300 a year: the first gear of a robot's base drive. It sits on a servo motor that hangs shaft down, and drives a gear of 89 teeth, module 2.5, at 137.5 mm centres.

Measure from the motor's flange, downward. The shaft is 28 mm, from a 35 mm shoulder at 36 to its end at 79, with a key 8 × 7 × 36 and an M8 thread in the end. The big gear's teeth lie from 54 to 79. Motor and pinion are lowered together through a 68 mm bore, whose floor is at 99; the end screw needs room above it.

Peak motor torque is 71 N m, in both directions, at up to 3,000 rpm, in grease. The overall ratio should let the arm turn at about 120°/s; the reducer behind the gears is 35.6 to 1.

At 3,000 rpm and 120°/s the whole ratio is 150, so the pair must give about 4.2. The centres then fix 21 teeth: 2.5 × (21 + 89) / 2 = 137.5. The tips measure 57.5 and pass the 68 mm bore.

The tooth force is 71 / 0.02625 = 2.7 kN. I take tempered 42CrMo4, turned, broached and hobbed on its ground bore, then nitrided by a supplier. Nitriding hardens the flanks with almost no distortion, whereas quenching would call for flank grinding.

The teeth are 29 wide and overlap the mating gear by 2 at each end, so it always meshes over its full width. A 45 mm hub runs up to the shaft's shoulder. The other end stands 2 beyond the shaft, so that an end washer clamps the pinion and not the shaft. One tooth stands over the keyway, where about 5.4 mm remains below the root circle.

The part in CadQuery (millimetres):

```python
"""J1 pinion, about its own axis. z is the height above the robot's floor: the motor's flange lies at 385, and its shaft points down."""

import math
import cadquery as cq

EDGE = 0.5  # chamfer on turned corners

shoulder, shaft = 36, 28  # the motor's shaft: height of its shoulder, diameter
key_width, in_hub = 8, 3.3  # DIN 6885 A, with the depth of the hub's keyway
module, count, start, end = 2.5, 21, 304, 333
BACKLASH = 0.07  # off each tooth
PINION_TOP = 385 - shoulder


def polar(radius, angle):
    return radius * math.cos(math.radians(angle)), radius * math.sin(math.radians(angle))


def flank(module, count, radius):
    """Half the angle, in degrees, that an involute tooth of 20 degrees spans at a radius."""
    pressure = math.radians(20)
    roll = math.acos(min(module * count / 2 * math.cos(pressure) / radius, 1))
    return math.degrees((math.pi / 2 - BACKLASH / module) / count + math.tan(pressure) - pressure - math.tan(roll) + roll)


def tooth_gap(module, count):
    """The gap between two teeth, about +x, as the points of one flank from root to beyond the tip."""
    pitch = module * count / 2
    radii = (pitch - 1.25 * module, pitch - module, pitch + 0.1 * module, pitch + 1.1 * module)
    points = [polar(radius, 180 / count - flank(module, count, radius)) for radius in radii]
    return [(points[0][0], max(points[1][1] - 0.2 * module, 0.1 * module)), *points[1:]]


tip, hub, bore = module * (count + 2) / 2, 45 / 2, shaft / 2

# The blank of a turned piece, as corners (radius, z)
gear = (
    cq.Workplane("XZ")
    .polyline(
        [
            (tip - EDGE, start),
            (tip, start + EDGE),
            (tip, end - EDGE),
            (tip - EDGE, end),
            (hub, end),
            (hub, PINION_TOP - EDGE),
            (hub - EDGE, PINION_TOP),
            (bore + EDGE, PINION_TOP),
            (bore, PINION_TOP - EDGE),
            (bore, start + EDGE),
            (bore + EDGE, start),
        ]
    )
    .close()
    .revolve(360, (0, 0, 0), (0, 1, 0))
)

# Spur teeth; a tooth stands on +x, over the keyway
points = tooth_gap(module, count)
mirrored = [(x, -y) for x, y in points]
gap = (
    cq.Workplane("XY", origin=(0, 0, start))
    .moveTo(*mirrored[0])
    .lineTo(*mirrored[1])
    .threePointArc(mirrored[2], mirrored[3])
    .lineTo(points[3][0] + points[0][1], 0)
    .lineTo(*points[3])
    .threePointArc(points[2], points[1])
    .lineTo(*points[0])
    .close()
    .extrude(end - start)
)
for k in range(count):
    gear = gear.cut(gap.rotate((0, 0, 0), (0, 0, 1), 360 * (k + 0.5) / count))

# The hub's keyway, toward +x
keyway = cq.Workplane("XY", origin=(0, 0, start)).box(
    bore + in_hub, key_width, PINION_TOP - start, centered=(False, True, False)
)

result = gear.cut(keyway)
```
